A cross bolt holds the steel cheek of a contactor pole beside live copper at 380 V. The gap between them has to be filled by an insulator that passes on the clamping force.
- Datum: the bolt's axis and the end face of a live copper tube, 14 mm outside and 10 mm inside.
- Cheek: steel, unearthed, parallel to the tube's end and 6 mm from it, with a 5.3 mm hole.
- Bolt: M5, in a glass-epoxy sleeve of 7.6 mm outside diameter that ends 1 mm short of the cheek, so that the insulator and not the sleeve takes the squeeze, and runs on into the tube.
- The insulator must centre the tube on the sleeve.
- Surface path from tube to cheek: longer than the straight 6 mm, both outside and along the sleeve.
- Permanent squeeze from the bolt; the tube at one end is brazed to copper carrying 160 A and takes up its heat; arcs burn in the same pole, so it must not keep burning.
- Three per unit, 36,000 a year.

This small ring is squeezed for life next to warm copper. Glass-filled PBT stays stiff under that pressure, and the V0 grade goes out by itself after an arc. Injection moulding suits 36,000 a year.

The body fills the 6 mm between tube and cheek. Its first 4 mm match the tube's 14 mm diameter, so the whole end face of the tube is supported. The last 2 mm step down to 12 mm. The outside path is then 4 + 1 + 2 = 7 mm instead of 6.

On the other side a 9.8 mm spigot reaches 2.5 mm into the tube and centres it. It also lengthens the inner path: from the copper at the spigot's tip, leakage has to run 8.5 mm along the bore to reach the cheek.

The bore is 7.8 mm at its narrowest and slips over the 7.6 mm sleeve, which leaves the spigot a wall of about 1 mm. Bore and outside have 0.6° of draft and release from a mould parted where the spigot meets the body, without slides.

The model, in FreeCAD:

```python
"""Wide collar."""

from math import radians, tan

import FreeCAD as App
import Part
from FreeCAD import Vector

DRAFT = 0.6
CHEEK_X = 15
TUBE_D, TUBE_BORE, SLEEVE_D = 14, 10, 7.6
CARRIER_X = 1
CARRIER_W = 16


def peg(d, start, end, taper=DRAFT):
    """A round peg or core pin, narrowing by the taper from start to end."""
    height = abs(end - start)
    narrow = d / 2 - height * tan(radians(taper))
    return Part.makeCone(d / 2, narrow, height, Vector(0, 0, start), Vector(0, 0, end - start))


WIDE_COLLAR = CHEEK_X - CARRIER_X - CARRIER_W / 2
COLLAR_SPIGOT = 2.5

collar = peg(TUBE_D, 0, WIDE_COLLAR - 2)
collar = collar.fuse([peg(TUBE_D - 2, 0, WIDE_COLLAR), peg(TUBE_BORE - 0.2, 0, -COLLAR_SPIGOT)]).removeSplitter()
for end in (WIDE_COLLAR, -COLLAR_SPIGOT):
    collar = collar.cut(peg(SLEEVE_D + 0.2, 0, end, taper=-DRAFT))

result = collar.removeSplitter()
Part.show(result)
```
